The lower front of a machine body is closed by a plate with a door in it. Heights are from the floor, widths from the body's middle, right positive.

- Room: between side plates at 325.2 mm each way, from 120 mm high up to a tray's rim at 803 mm.
- Hollow posts stand directly behind, 293.5 to 325.2 mm out on each side. The left one has 9 mm holes behind the hinge screws, which take their tips.
- Door: 580 x 544 mm, about 7 kg, centred 430 mm high, its face flush with the plate. Its hinges take M5 screws at -309 mm, 225, 261, 629 and 665 mm high.
- Tray: four M6 screws at -242, -208, 138 and 172 mm, 794 mm high. It reaches 211 mm forward, and its ends bear on the side plates down to 720 mm. A 15 kg stator may be set on its front edge.
- Fitters reach through the doorway.
- 60 a year.

The posts leave no room for nuts behind the hinges, so the plate itself has to hold the threads. I cut it by laser from 4.76 mm S235, which gives an M5 screw nearly six turns and an M6 nearly five, and weld it to the body.

The loads are small. The door pulls on its upper hinge with 7 x 9.81 x 292 / 404 = 50 N. A stator on the tray's edge pulls with 147 N x 211 / 74 = 420 N, shared by four screws.

The outline is 650.5 x 683 mm and fills the width between the side plates. The doorway is 586 x 550 mm, 3 mm larger than the door all round. It leaves side strips 32.2 mm wide, which just cover the posts and put the hinges over them.

Arms pass through the doorway, so the cut edges are broken by 0.3 mm on both faces.

The part in CadQuery (millimetres):

```python
"""Front plate. The origin is the door's centre, 430 mm above the floor, in the plate's front face; y points up, z forward."""

import cadquery as cq


def both(half, middle=0):
    return middle - half, middle + half


PLATE = 4.76
EDGE_BREAK = 0.3  # on cut edges that a hand meets
WIDTH = 660
SKIRT_Z = 120
HALF = WIDTH / 2
INNER = HALF - PLATE  # inside of the side plates
DOOR_GAP = 3
HINGE_GAP = 2
HINGE_HOLE_X = 17
HINGE_HOLE_Y = 18
FRONT_DOOR_W, FRONT_DOOR_H, FRONT_DOOR_Z = 580, 544, 430
FRONT_HINGE_X, FRONT_HINGE_Z = -FRONT_DOOR_W / 2 - HINGE_GAP, (243, 647)
TRAY_Z = 803
REST_SPREAD = 190
REST_SCREW_Z = 794
TOOL_X = -35


def hinge_holes(x, ys):
    return [(x, y) for middle in ys for y in both(HINGE_HOLE_Y, middle)]


def rest_screws():
    return [x for middle in both(REST_SPREAD, TOOL_X) for x in both(17, middle)]


opening = (
    cq.Workplane("XY")
    .rect(FRONT_DOOR_W + 2 * DOOR_GAP, FRONT_DOOR_H + 2 * DOOR_GAP)
    .extrude(-PLATE)
    .edges("|Z")
    .fillet(3)
)

plate = (
    cq.Workplane("XY")
    .box(2 * INNER, TRAY_Z - SKIRT_Z, PLATE, centered=(True, False, False))
    .translate((0, SKIRT_Z - FRONT_DOOR_Z, -PLATE))
    .cut(opening)
    .faces("|Z")
    .edges()
    .chamfer(EDGE_BREAK)
)

plate = (
    plate.faces(">Z")
    .workplane(origin=(0, 0, 0))
    .pushPoints(hinge_holes(FRONT_HINGE_X - HINGE_HOLE_X, [z - FRONT_DOOR_Z for z in FRONT_HINGE_Z]))
    .hole(5)
    .faces(">Z")
    .workplane(origin=(0, 0, 0))
    .pushPoints([(x, REST_SCREW_Z - FRONT_DOOR_Z) for x in rest_screws()])
    .hole(6)
)

result = plate
```
